A 9 kg pod of wafers rests on this part and turns with it. Origin: table axis, seat plane; pod door toward +y; mm.

- Three pins locate the pod: (0, -120) and (±115, 80), within 0.1. Shanks 8 across, 4.4 long; M4 screws from below.
- Hub: top at z -6.35, 112 across; pilot 76 x 2; M4 threads at (±35, ±35); 4 mm dowel at (0, -48), 3.5 proud. The part comes off for service and must return to the same angle.
- Side guides: inner faces at x ±195.75, y -82 to 166.5. Two lips behind them: front at y 166.5, x 168 to 204.
- Sprung plungers, 4 across: (17, -120), (±112, 57). Their pistons stop at z -1.55; housings below have 12 mm spigots, and M3 screws at (17, -103), (±112, 40).
- Magnet block below: M3 screws at (±12, 98).

The fixed deck is at z -14. A pod may land on one pin. Charge must drain to the hub; surfaces are wiped with isopropanol. 50 a year.

Everything that places the pod meets in this plate, so I mill it from one piece of aluminium and anodise it black. Fits, threads and earth contacts stay bare.

It is 6.35 thick, the height between hub and seat. A pod on one pin presses with 88 N, 140 - 56 = 84 mm outside the hub. Even if only a strip as wide as the hub bends, that is 88 x 84 x 6 / (112 x 6.35²) = 10 MPa, and about 0.1 mm of sag. The edge also has room for the M3 threads of guides and lips.

The sides are 391.5 apart, so the guides bolt straight onto them. Behind, the plate ends at y 146, and only two ears reach 166.5 to carry the lips. In front it narrows to 278.

A shallow 76 bore centres the plate on the hub. The dowel enters a slot that is long toward the axis: it fixes the angle without fighting the bore. Recesses 4.8 deep take the plunger housings, and the 1.55 left above them stops the pistons.

CAD program (CadQuery, mm):

```python
"""Pod plate. Origin: on the wafer axis, in the horizontal datum plane."""

from math import cos, radians, sin, tan
import cadquery as cq

UP = (0, 0, 1)
AFT = (0, 1, 0)
SIDES = (-1, 1)


def grid(dx, dy, x=0, y=0):
    """The four corners of a rectangle about x, y."""
    return [(x + i * dx / 2, y + j * dy / 2) for i in SIDES for j in SIDES]


PLATE_6 = 6.35
PLATE_8 = 7.94
SEAT_LEAD = 0.5  # the chamfer at seats and shaft ends
DOWEL = 4
DOWEL_FREE = DOWEL + 0.03
PITCH = {3: 0.5, 4: 0.7, 5: 0.8, 8: 1, 10: 1.5}  # M8 is fine
CLEAR = {3: 3.4, 4: 4.5, 5: 5.5}
COUNTERSINK = {3: 6.8, 4: 9}
DOCKED = 166
DATUM = 140
POD_W, POD_NOSE_W, POD_FRONT, POD_REAR = 391.5, 278, -174, 146  # SEMI E47.1: the shell between the guides is 390 wide
POD_HALF, POD_NOSE_HALF = POD_W / 2, POD_NOSE_W / 2
KINEMATIC = [(0, -120), (-115, 80), (115, 80)]  # SEMI E57
PIN_SHANK, PIN_SEAT = 8, 4.6
GUIDE_FROM = -82
GUIDE_TO = DOCKED + 0.5  # the lips stand clear of the pod's frame, so that the pins alone place it
GUIDE_Y = (GUIDE_FROM + GUIDE_TO) / 2
GUIDE_OUT = POD_HALF + PLATE_8
GUIDE_SCREW_Y, GUIDE_SCREW_Z = [GUIDE_Y + 111 * k for k in (-1, 0, 1)], DATUM - PLATE_6 / 2
LIP_W = 36
LIP_SCREW_X = 4
LIP_X = GUIDE_OUT - LIP_W / 2
LIP_SCREWS = [s * LIP_X + k * LIP_SCREW_X for s in SIDES for k in SIDES]
POD_SCREWS = grid(70, 70)
POD_DOWEL = (0, -48)
POD_DOWEL_SLOT = (6, 4)
PLUNGERS = [(17, -120, 90), (-112, 57, -90), (112, 57, -90)]  # x, y and the way the housing points; all turn within radius 133.2, and never cross the deck's edge
PLUNGER_HOLE = 4.1
PLUNGER_ARM = 17
PLUNGER_SCREWS = [(x + PLUNGER_ARM * cos(radians(a)), y + PLUNGER_ARM * sin(radians(a))) for x, y, a in PLUNGERS]
CUP_SPIGOT = 12
CUP_SEAT = 4.8
HOME_Y, HOME_SCREW_X = 98, 12
HOME_SCREWS = [(s * HOME_SCREW_X, HOME_Y) for s in SIDES]
PILOT_H = 2
HUB_PILOT = 76


def tapped(m, depth, mouth, out):
    """A blind thread; the tap drill goes three pitches deeper and ends in its cone."""
    r = (m - PITCH[m]) / 2
    drill = depth + 3 * PITCH[m]
    return (
        cq.Workplane(cq.Plane(origin=mouth, xDir=out, normal=UP))
        .polyline([(0, 0), (0, m / 2), (-depth, m / 2), (-depth, r), (-drill, r), (-drill - r / tan(radians(59)), 0)])
        .close()
        .revolve(360, (0, 0, 0), (1, 0, 0))
    )


side = [
    (POD_NOSE_HALF, POD_FRONT),
    (POD_HALF, GUIDE_FROM),
    (POD_HALF, GUIDE_TO),
    (GUIDE_OUT - LIP_W, GUIDE_TO),
    (GUIDE_OUT - LIP_W, POD_REAR),
]
plate = (
    cq.Workplane("XY")
    .polyline(side + [(-x, y) for x, y in side[::-1]])
    .close()
    .extrude(-PLATE_6)
)
plate = plate.edges("|Z").edges("<Y").fillet(6)
rear_corners = cq.selectors.BoxSelector((-POD_HALF, POD_REAR - 1, -PLATE_6), (POD_HALF, POD_REAR + 1, 0))
plate = plate.edges("|Z").edges(rear_corners).fillet(7)

# the hub's seat, with a lead-in
underside = cq.Workplane("XY", origin=(0, 0, -PLATE_6))
plate = plate.cut(underside.circle(HUB_PILOT / 2).extrude(PILOT_H + 0.2))
plate = plate.faces("<Z").edges(cq.selectors.RadiusNthSelector(-1)).chamfer(SEAT_LEAD)

# the hub's dowel brings it back to the same angle
plate = plate.cut(
    underside.pushPoints([POD_DOWEL]).slot2D(POD_DOWEL_SLOT[0], DOWEL_FREE, 90).extrude(POD_DOWEL_SLOT[1])
)

plunger_places = [(x, y) for x, y, _ in PLUNGERS]
plate = plate.pushPoints(POD_SCREWS).cskHole(CLEAR[4], COUNTERSINK[4], 90)
plate = plate.pushPoints(KINEMATIC).cboreHole(CLEAR[4], PIN_SHANK, PIN_SEAT)
plate = plate.pushPoints(plunger_places).hole(PLUNGER_HOLE)
plate = plate.cut(underside.pushPoints(plunger_places).circle(CUP_SPIGOT / 2).extrude(CUP_SEAT))
plate = plate.pushPoints(PLUNGER_SCREWS + HOME_SCREWS).hole(3)

for s in SIDES:
    for y in GUIDE_SCREW_Y:
        plate = plate.cut(tapped(3, 9, (s * POD_HALF, y, GUIDE_SCREW_Z - DATUM), (s, 0, 0)))
for x in LIP_SCREWS:
    plate = plate.cut(tapped(3, 8, (x, GUIDE_TO, GUIDE_SCREW_Z - DATUM), AFT))

result = plate
```
